- When pilot air arrives, this part must push the spool of an air valve 7 mm along its bore.
- Datum: the joint between two aluminium blocks, on the common axis.
- On one side is a blind bore, 22 mm across and 11.5 mm deep. Air at up to 8 bar enters through a 1.5 mm hole in its floor, 7.9 mm off the axis.
- On the other side is the spool's 11 mm bore. At rest the spool's flat end, 10.9 mm across, is level with the joint.
- The two bores may lie 0.2 mm out of line.
- The space between the pushing part's seal and the joint is open to the surrounding air.
- Without pilot air the spool pushes the part back to the floor with up to 110 N.
- 60 strokes each way a day for ten years, greased at assembly. We need 3,000 a year.

Air over the 22 mm bore gives 0.8 × π/4 × 22² = 304 N, which has to go into a much smaller spool. A wide head with a 10 mm nose does this. The nose carries only 304 / 78.5 = 3.9 MPa, so acetal is strong enough, and it slides well on aluminium. It is round about one axis, so it is turned from rod.

- **Nose:** it reaches 7.2 mm ahead of the head. After the 7 mm stroke the head is still 0.2 mm from the joint. The nose has 0.5 mm a side in the spool's bore and only bears on the spool, so bores slightly out of line do not bind.
- **Head:** 21.8 mm across and 4 mm thick, with a groove for a 19 x 1.5 mm O-ring. The root of 19.3 mm squeezes the ring by 10%, which keeps drag low.
- **Back:** a 10 mm boss stands 0.3 mm proud and rests on the floor. Air from the off-centre hole can spread behind the head at once.

The model, in build123d:

```python
"""Pilot piston."""

from build123d import *

PLAY = 0.1  # comes off the shaft
PILOT_D, PILOT_DEPTH, PILOT_SEAL_Z, PILOT_GROOVE = 22, 11.5, 9.2, (19.3, 2)
PILOT_NOSE = 10
PILOT_HEAD = 4
UP = (Align.CENTER, Align.CENTER, Align.MIN)


def turned(*outline):
    """A solid of revolution about z, from (radius, z) corners."""
    with BuildPart() as part:
        with BuildSketch(Plane.XZ):
            Polygon(*outline, align=None)
        revolve(axis=Axis.Z)
    return part.part


def ring(outside, inside, height, z=0):
    return turned((inside / 2, z), (outside / 2, z), (outside / 2, z + height), (inside / 2, z + height))


def groove(z, root, width):
    add(ring(root + 12, root, width, z - width / 2), mode=Mode.SUBTRACT)


with BuildPart() as piston:
    Cylinder(PILOT_NOSE / 2, PILOT_DEPTH, align=UP)
    add(ring(PILOT_D - 2 * PLAY, 0, PILOT_HEAD, PILOT_SEAL_Z - PILOT_HEAD / 2))
    groove(PILOT_SEAL_Z, *PILOT_GROOVE)

result = piston.part
```
